On top of a three-jaw gripper, a central opening 18.5 mm wide and three radial slots 14 mm wide, bevelled to 14.8 mm at the top, expose the mechanism, and this part closes them. Take the housing's top face and axis as datum. The jaws slide in the slots 0.2 mm below the face; their upper inner ends stand 11.4 mm from the axis when closed and 15.55 mm when open. The driving wedge rises to 0.5 mm below the face. Three M3 threads lie on a 25 mm circle, midway between the slots. Beyond them, on a 44 mm circle, are three guide holes with mouths 9.3 mm wide that must stay free. Nothing may enter that is 1 mm thick or more. The part carries no working load, sees dry factory air, and is needed 1,500 times a year.

A flat plate does the job, since jaws and wedge both stay below the housing's face. It is laser cut from 2.5 mm S235, countersunk in a jig, tumbled and blackened.

The guide holes' mouths begin 17.35 mm from the axis, so a disc of 34 mm diameter just misses them. It has a flat toward each jaw, 15.4 mm out. With the jaws open, their ends stand at 15.55 mm, which leaves a slit of 0.25 mm from edge to edge, far below the 1 mm limit. At the flat the plate is still 14.4 mm wide, so it spans the 14 mm slot and leaves only 0.2 mm of the bevel open on each side.

The thickness comes from the screws. An 8 mm countersink round a 4 mm hole is 2 mm deep and leaves a 0.5 mm land. The M3 heads then lie below the surface, where they can't catch a workpiece.

The part in FreeCAD (millimetres):

```python
"""Cover."""

from math import acos, cos, degrees, radians, sin

import FreeCAD as App
import Part
from FreeCAD import Vector

JAW_ANGLES = (90, 210, 330)
FACET_ANGLES = (30, 150, 270)
COVER_D, COVER_T, COVER_FLAT = 34, 2.5, 15.4
COVER_SCREW_PCD = 25
COVER_HOLE, COVER_SINK = 4, 8


def polar(r, angle, z=0):
    """A point on a circle about Z."""
    return Vector(r * cos(radians(angle)), r * sin(radians(angle)), z)


def hole(d, depth, mouth):
    """The room of a hole down -Z with a 90 degree mouth."""
    sink = (mouth - d) / 2
    drill = Part.makeCylinder(d / 2, depth, Vector(0, 0, -depth))
    return drill.fuse(Part.makeCone(d / 2, mouth / 2, sink, Vector(0, 0, -sink)))


def cover_outline():
    """A disc with a flat toward each jaw."""
    r = COVER_D / 2
    half = degrees(acos(COVER_FLAT / r))
    edges = []
    for a in JAW_ANGLES:
        start, end = polar(r, a - half), polar(r, a + half)
        edges.append(Part.LineSegment(start, end).toShape())
        edges.append(Part.Arc(end, polar(r, a + 60), polar(r, a + 120 - half)).toShape())
    return Part.Face(Part.Wire(edges))


cover = cover_outline().extrude(Vector(0, 0, COVER_T))
for angle in FACET_ANGLES:
    screw_hole = hole(COVER_HOLE, COVER_T, COVER_SINK)
    screw_hole.translate(polar(COVER_SCREW_PCD / 2, angle, COVER_T))
    cover = cover.cut(screw_hole)

result = cover
Part.show(result)
```
